Design the folding lid of a writing desk. Shut, it closes an opening 575 wide in an 18 mm thick top and lies flush with it. Opened, it turns 180° and rests upside down on the top behind.

Take y from its hinge line, front negative. The top's front edge is at y = −230, its edge behind the lid at y = +1. Partitions 554 apart carry the lid's ends. Two hinges at x = ±200 have pins 0.4 above the upper face; their leaves are 32 × 16 × 1.5, with closed faces 2 apart and screws 3 × 20.

A flap, 551 × 94 × 16, hangs below on two such hinges at x = ±215, pins at y = −200 and 0.4 below the underside, knuckles 2.5 in radius. Their leaves point forward and take 3 × 12 screws.

Someone may lean on the middle with 500 N. It is for heated rooms, 100 a year.

A plain board does this job, provided it stays flat and its ends don't grow into the top. I use edge-glued mahogany with the grain along the 572 mm length, which leaves 1.5 mm at each end in every season. It swells in depth only, toward the free front edge.

The thickness is the top's, 18. With 500 N in the middle of a 554 span, the stress is 69,250/12,366 = 5.6 MPa, against about 78 at which mahogany breaks.

The depth is 229: from the front of the top to 1 mm short of the hinge line. Two seats in the rear edge, 1.5 deep, bring the leaves flush with the wood. On the underside, two seats 2.1 deep put the flap's pins 0.4 outside the face, so that the flap folds without binding. Pilots there stop at 13.6, so no screw shows on top. Everything is routed, with 2 mm corners, and the front edge is rounded to 3 to match the top.

The model, in FreeCAD:

```python
"""Lid."""

import FreeCAD as App
import Part
from FreeCAD import Vector

DEPTH = 460
TOP_T = 18
EDGE_R = 3
LID_W = 572
CORNER_R = 2  # inside corners keep the cutter's radius
FLAP_T = 16
HINGE_L = 32
LEAF_W = 16
LEAF_T = 1.5
KNUCKLE_R = 2.5
LEAF_HOLES = [(-10, 9), (10, 9)]
LID_HINGES, FLAP_HINGES = (-200, 200), (-215, 215)
SEAT_L, HINGE_GAP = HINGE_L + 2 * CORNER_R, 2 * (KNUCKLE_R - LEAF_T)
PROUD = 0.4  # the pins lie this far outside the lid's faces, so that nothing binds when it is folded
CASE_Y = 216
FLAP_Y = FLAP_T - CASE_Y  # the flap's hinge line: let down, it is flush with the case
PLAY = 0.5
PILOT = {3: 2.1, 3.5: 2.5, 4: 2.8}
LID_LEAF, FLAP_LEAF = ([(x + a, b) for x in xs for a, b in LEAF_HOLES] for xs in (LID_HINGES, FLAP_HINGES))

X, Y, Z = Vector(1, 0, 0), Vector(0, 1, 0), Vector(0, 0, 1)


def edges_along(shape, axis):
    return [e for e in shape.Edges if abs(e.tangentAt(e.FirstParameter).dot(axis)) > 0.999]


def seat(x, y, width, height):
    """Pocket centred on (x, y), with rounded corners."""
    box = Part.makeBox(SEAT_L, width, height, Vector(x - SEAT_L / 2, y - width / 2, 0))
    return box.makeFillet(CORNER_R, edges_along(box, Z))


lid = Part.makeBox(LID_W, (DEPTH - HINGE_GAP) / 2, TOP_T, Vector(-LID_W / 2, -DEPTH / 2, 0))
lid = lid.makeFillet(CORNER_R, [e for e in edges_along(lid, Z) if e.CenterOfMass.y > -DEPTH / 4])
lid = lid.makeFillet(EDGE_R, [e for e in edges_along(lid, X) if e.CenterOfMass.y < -DEPTH / 4])

hinge_seats = [seat(x, 0, 2 * KNUCKLE_R, TOP_T) for x in LID_HINGES]

# seats of the flap's hinges
flap_seat_w = LEAF_W + KNUCKLE_R + 2 * PLAY
flap_seats = [
    seat(x, FLAP_Y + KNUCKLE_R + PLAY - flap_seat_w / 2, flap_seat_w, KNUCKLE_R - PROUD)
    for x in FLAP_HINGES
]

lid_face_pilots = [
    Part.makeCylinder(PILOT[3] / 2, 11.5, Vector(x, FLAP_Y - y, KNUCKLE_R - PROUD), Z)
    for x, y in FLAP_LEAF
]

lid_edge_pilots = [
    Part.makeCylinder(PILOT[3] / 2, 20, Vector(x, -KNUCKLE_R, TOP_T + PROUD - z), -Y)
    for x, z in LID_LEAF
]

result = lid.cut(hinge_seats + flap_seats).cut(lid_face_pilots + lid_edge_pilots)
Part.show(result)
```
